A link 40 mm wide pulls and pushes a press brake's ram up or down through a pin, with up to 139 kN shared by two cheeks. This is the cheek on the side from which the pin is inserted. From the pin's axis and the link's mid-plane: the cheek joins a vertical base plate, 130 mm high, whose face lies 71 mm from the axis; its inner face must be 21 mm from the mid-plane. The pin has a journal 44.96 mm in diameter and 25 mm long here, and outside it an 84 mm flange, which three M8 screws on a 33 mm radius, at 60, 180 and 300 degrees from the direction away from the base plate, clamp after the pin has been turned to level the ram. 300 are needed a year.

The force is vertical and the base is 71 mm away, so the cheek works as a short cantilever. Half of 139 kN on that lever gives 4.93 kN m at the root. A plate 25 mm thick and 90 mm high sees 146 MPa there. S235 of this thickness yields at 225 MPa, which leaves a factor of 1.5, and it welds easily to the base plate.

The thickness also matches the pin's 25 mm journal. The bore is 45 mm, larger than the rest of the pin needs, so the stepped pin passes through from this side. Above and below it 22.5 mm of metal remains, which makes 62 MPa on the net section.

The 90 mm height backs the whole 84 mm flange, so the three clamping screws pull it down flat. Their M8 threads go right through the plate. The free end is rounded to 44 mm, which keeps the wall round the bore nearly even.

The model, in FreeCAD:

```python
"""Lug head cheek."""

import math
import FreeCAD as App
import Part
from FreeCAD import Vector

RIGHT = Vector(1, 0, 0)


def polar(radius, degrees):
    return radius * math.cos(math.radians(degrees)), radius * math.sin(math.radians(degrees))


RAM_T = 60
TUBE_Y = 520
SWING_ARM = 400
LINK_T = 40
CHEEK_T = 25
LINK_Y, FORK_HALF = TUBE_Y - SWING_ARM, LINK_T / 2 + 1 + CHEEK_T
PIN_D = 40
PIN_SCREW = 33
ECCENTRIC = 2
TRIM_SCREW_AT = (60, 180, 300)
TRIM_SCREWS = [polar(PIN_SCREW, a) for a in TRIM_SCREW_AT]
LUG_SINK = 8
LUG_SOLE = RAM_T / 2 - LUG_SINK - LINK_Y + ECCENTRIC
LUG_BASE = 25


def rods(points, way, d, length):
    return [Part.makeCylinder(d / 2, length, Vector(*p), way) for p in points]


side = -1

foot = LUG_SOLE + LUG_BASE
low = min(side * FORK_HALF, side * (FORK_HALF - CHEEK_T))
cheek = Part.makeBox(CHEEK_T, 45 - foot, 90, Vector(low, foot, -45))
corners = [e for e in cheek.Edges if e.CenterOfMass.y > 44 and abs(e.CenterOfMass.z) > 44]
cheek = cheek.makeFillet(44, corners)

holes = rods([(-FORK_HALF, 0, 0)], RIGHT, PIN_D - 5 * side, 2 * FORK_HALF)
if side < 0:
    holes += rods([(-FORK_HALF, y, z) for y, z in TRIM_SCREWS], RIGHT, 8, CHEEK_T)
cheek = cheek.cut(holes)

result = cheek
Part.show(result)
```
